After winding, every slot of a motor's stator holds the sides of two coils of different phases, and this part must close the slot and keep the two apart. It is pushed in lengthwise. Measured from the motor's axis on the slot's middle line: the insulating liner's lips leave a gap 1.85 mm wide at 13.4 mm and widen to 4.2 mm at 13.8 mm, where the liner's sides take over. The coils start at about 14.9 mm beside these, with 1.0 mm between them, and the liner's floor is at 20.75 mm. The stack is 25.2 mm long, the liner stands 2.4 mm out at each end, and the coil heads rise 6 mm. The winding may reach 150 °C. 72,000 are needed each year, nine per motor.

One moulding does both jobs: a cap across the lips and a fin between the coils. PPS-GF40 stands the 150 °C and is stiff enough to be pushed 30 mm along a full slot.

The cap rests on the liner's lips and is 5.0 mm wide at its widest, 14.9 mm from the axis, with 0.05 mm of play under the coils. Its upper faces slope as the coils do. The fin tapers from 0.9 to 0.8 mm, inside the 1.0 mm gap, and ends at 20.6 mm, 0.15 mm short of the liner's floor.

At 32.8 mm it passes the stack by 3.8 mm at each end, beyond the liner's ends but within the coil heads. The mould parts at the widest line, so cap and fin release in opposite directions, and the ends have 1° of draft.

CAD program (build123d, mm):

```python
"""Slot wedge. Along x, with z outward from its widest line: a cap that shuts the liner's lips, and a fin between the two phases in the slot."""

import math
from build123d import *

DRAFT = 1
SHEET = 0.35
SHEETS = 72
STACK = SHEET * SHEETS
SLOTS = 9
SLOT_PITCH = 360 / SLOTS
TOOTH_W, SLOT_MOUTH, MOUTH_R, SHOE_R, SLOT_FLOOR_R = 5, 2, 13.2, 13.6, 21
LINER_T = 0.25
LINER_BEND = 0.5
LIP_BEND = 0.25
WEDGE_OVER, WEDGE_PLAY, FIN_ROOT, FIN_TIP, FIN_END_R = 3.8, 0.05, 0.9, 0.8, 20.6
COIL_FROM = 14.9


def polar(radius, degrees):
    return radius * math.cos(math.radians(degrees)), radius * math.sin(math.radians(degrees))


def tan(degrees):
    return math.tan(math.radians(degrees))


def turned(at, degrees):
    return tuple(Vector(*at).rotate(Axis.Z, degrees))[:2]


def flank(radius):
    """Half the width of a stator slot, at this distance along its middle."""
    return radius * tan(SLOT_PITCH / 2) - TOOTH_W / 2 / math.cos(math.radians(SLOT_PITCH / 2))


LIP_TURN = math.degrees(math.atan2(flank(SHOE_R) - SLOT_MOUTH / 2, SHOE_R - MOUTH_R))


def outline(rows, plane=Plane.XY):
    """A face through rows of (x, y), or (x, y, radius) where the corner is rounded."""
    with BuildSketch(plane) as sketch:
        with BuildLine():
            Polyline(*[row[:2] for row in rows], close=True)
        make_face()
        for x, y, radius in (row for row in rows if len(row) == 3):
            fillet(sketch.vertices().sort_by_distance((x, y, 0))[0], radius)
    return sketch.sketch


def mirrored(side):
    """The rows of a whole outline, from those on one side of the x axis."""
    return side + [(x, -y, *radius) for x, y, *radius in side[::-1]]


def liner_inside():
    """Rows of the liner's inner face, from the edge of a lip to the slot's floor."""
    fold, floor = LIP_TURN - SLOT_PITCH / 2, SLOT_FLOOR_R - LINER_T
    edge = Vector(MOUTH_R, SLOT_MOUTH / 2) + Vector(polar(LINER_T, LIP_TURN - 90))
    knee = Vector(SHOE_R, flank(SHOE_R)) + Vector(polar(LINER_T / math.cos(math.radians(fold / 2)), LIP_TURN - fold / 2 - 90))
    return [(edge.X, edge.Y), (knee.X, knee.Y, LIP_BEND), (floor, flank(floor) - LINER_T / math.cos(math.radians(SLOT_PITCH / 2)), LINER_BEND)]


WEDGE_R, WEDGE_HALF = turned((COIL_FROM - WEDGE_PLAY, -TOOTH_W / 2 - LINER_T), SLOT_PITCH / 2)  # its widest line

edge, knee, _ = liner_inside()
root, half = WEDGE_R + (WEDGE_HALF - FIN_ROOT / 2) * tan(SLOT_PITCH / 2), STACK / 2 + WEDGE_OVER
rows = mirrored([edge, knee, (WEDGE_R, WEDGE_HALF), (root, FIN_ROOT / 2), (FIN_END_R, FIN_TIP / 2)])
ends = [(half - abs(z) * tan(DRAFT), z) for z in (MOUTH_R - WEDGE_R, 0, SLOT_FLOOR_R - WEDGE_R)]
with BuildPart() as wedge:
    extrude(outline([(y, x - WEDGE_R, *radius) for x, y, *radius in rows], Plane.YZ), half, both=True)
    extrude(outline(ends + [(-x, z) for x, z in ends[::-1]], Plane.XZ), TOOTH_W, both=True, mode=Mode.INTERSECT)

result = wedge.part
```
